Beside each eccentric of a reducer's crankshaft, a caged roller set must be kept from wandering into the next bearing. This part does that, at 40,000 a year.

- It sits on a ground 12.01 mm journal, between the eccentric's side face and a bearing inner ring whose end face reaches 19 mm in diameter. The ring clamps it.
- The eccentric is 20.5 mm across and 0.9 mm off the journal's axis. The cage rim, 21.1 to 23.9 mm in diameter, runs round the eccentric's centre and rubs on this part in grease at crank speeds around 600 rpm.
- A fixed bore of 26 mm surrounds it.
- The nominal gap is 1 mm. Some pieces must be trimmed to centre the crank, so both faces have to be flat and parallel.

A plain flat ring does the whole job. Its 12.2 mm bore slides over the journal. The outside is 23 mm: because the eccentric is offset, the cage rim comes as close as 9.65 mm to the journal's axis on one side, and there the washer's 11.5 mm radius backs its full width. It still clears the fixed bore by 1.5 mm all round.

The cage rubs on it, so it must be hard. Blanking it from hardened spring steel strip avoids a quench, which could warp so thin a ring. At 40,000 a year a small die is worth having. The strip is 1.2 mm thick, and grinding both faces brings it to 1 mm, flat and parallel. The same grinding trims the pieces that centre the crank.

The model, in build123d:

```python
"""Thrust washer."""

from build123d import *

WASHER_D, WASHER_BORE, WASHER_T = 23, 12.2, 1  # thickness is nominal: some pieces are trimmed by grinding to centre the crank
BELOW = (Align.CENTER, Align.CENTER, Align.MAX)

with BuildPart() as washer:
    Cylinder(WASHER_D / 2, WASHER_T, align=BELOW)
    Hole(WASHER_BORE / 2)

result = washer.part
```
